Inside a protein skimmer, a round chamber spreads the pump's jet before it rises. This part is its floor. From the chamber's axis, a clear acrylic tube of 76 mm outside diameter and 3 mm wall stands on it and never comes off. Centred 24 mm off that axis, a silicone sleeve brings in the water: its stem is 19.8 mm across and wants a 0.8 mm squeeze, a 24 mm collar carries the floor from below, and 5 mm above the collar a rib snaps over the floor's upper face. The jet pushes the chamber up with about 0.5 N, in seawater, and the owner pulls it off by hand for cleaning. The yearly number is 1,500.

The sleeve fixes the thickness at 5 mm and the hole at 19 mm. What is left to settle is how the tube finds its place. I rout the floor from 5 mm acrylic sheet, because the tube is acrylic and the two then bond with acrylic cement.

- **Tube seat:** the rim is cut down by 2 mm all round, leaving a 3 mm ledge the full 76 mm across and a raised disc of 69.4 mm. The disc enters the tube's 70 mm bore with 0.6 mm of play, for raw tube and gap-filling cement.
- **Inlet:** its outer edge lies 24 + 9.5 = 33.5 mm from the axis, and the raised disc ends at 34.7 mm. The hole therefore stays in full thickness, with 1.2 mm to spare, and the sleeve's rib has a flat face to hold.

All the cuts are made from one side, so the sheet is never turned over.

CAD program (FreeCAD, mm):

```python
"""Diffuser floor."""

import FreeCAD as App
import Part
from FreeCAD import Vector

PLATE = 5
GROOVE = 2
TUBE_PLAY = 0.6
OUTLET_BORE = 19
OUTLET_X = -24
DIFFUSER_D = 76
DIFFUSER_WALL = 3

floor = Part.makeCylinder(DIFFUSER_D / 2, PLATE - GROOVE)
spigot = Part.makeCylinder((DIFFUSER_D - TUBE_PLAY) / 2 - DIFFUSER_WALL, PLATE)
outlet = Part.makeCylinder(OUTLET_BORE / 2, PLATE, Vector(OUTLET_X, 0, 0))

result = floor.fuse(spigot).cut(outlet).removeSplitter()
Part.show(result)
```
